Four rollers let the ends of a table's scissor arms travel along channel tracks. Each turns on a fixed 16 mm steel axle, between a stop face beside the arm and a retaining clip 30 mm further out. Measured from that stop face, the track's flanges begin at 5 mm and its web is at 37 mm, with 3 mm bend radii in the corners; the flanges are 52 mm apart, and the roller must bear on one while clearing the other. The greatest load is 1.5 kN, with a heavy dog over one corner, at 20 mm/s or slower. Hair and splashes reach the tracks, and nobody will grease them. Production is 8,000 rollers a year.

Without grease, the roller has to be its own bearing. Acetal runs dry on steel and isn't harmed by water, and 8,000 a year suits moulding. Once the bore has bedded in along the whole hub, the load on the axle is only 1,500 / (16 x 28) = 3.3 MPa. In a new roller the bore's taper lets it touch only near the parting line, over an estimated 8 mm, which makes about 1,500 / (16 x 8) = 12 MPa. The bore slides at no more than 20 x 16 / 50 = 6.4 mm/s, so that is about 0.08 MPa m/s, against roughly 0.1 for dry acetal. It's close, but the load falls as the bore beds in.

The outside is 50 mm, which leaves 2 mm to the idle flange. The hub is 28 mm long, for 1 mm of play at each end. The tread is 22 mm wide and level with the hub's outer end. On the arm side the hub stands out 6 mm, so the tread starts inside the flanges and also stays off the web's bend radius.

A solid roller would sink and cool slowly in the mould. I use 3 mm walls for rim, web and hub, with eight 1.6 mm ribs on each side. Faces taper by 0.75 degrees from the central parting line, and the 16.3 mm bore opens slightly both ways.

The model, in CadQuery:

```python
"""Roller. Rim, ribbed web and hub, drafted from the web; the hub stands out toward the arm.

The axle lies along z, with the arm toward -z. z = 0 is the parting line, 18 mm out from the stop face when the play is shared evenly.
"""

from math import radians, tan
import cadquery as cq

PIVOT_D = 16
ROLLER_D = 50
ROLLER_L, ROLLER_BORE, TREAD, ROLLER_WALL, ROLLER_RIBS, RIB_T, DRAFT = 28, PIVOT_D + 0.3, 22, 3, 8, 1.6, 0.75

bore, rim, web, half = ROLLER_BORE / 2, ROLLER_D / 2, ROLLER_WALL / 2, TREAD / 2
hub, lip, slope = bore + ROLLER_WALL, rim - ROLLER_WALL, tan(radians(DRAFT))
long = ROLLER_L - half

profile = [
    (bore, 0), (bore + slope * half, half), (hub - slope * half, half), (hub, web),
    (lip, web), (lip + slope * half, half), (rim - slope * half, half), (rim, 0),
    (rim - slope * half, -half), (lip + slope * half, -half), (lip, -web),
    (hub, -web), (hub - slope * long, -long), (bore + slope * long, -long),
]
roller = (
    cq.Workplane("XZ")
    .polyline(profile)
    .close()
    .revolve(360, (0, 0, 0), (0, 1, 0))
    .edges("%CIRCLE")
    .filter(lambda e: abs(abs(e.Center().z) - web) < 0.01)
    .fillet(1)
)

ribs = (
    cq.Workplane("XY")
    .polarArray((bore + rim) / 2, 0, 360, ROLLER_RIBS)
    .rect(rim - hub, RIB_T)
    .extrude(half - 1, taper=DRAFT)
)

result = roller.union(ribs).union(ribs.mirror("XY"))
```
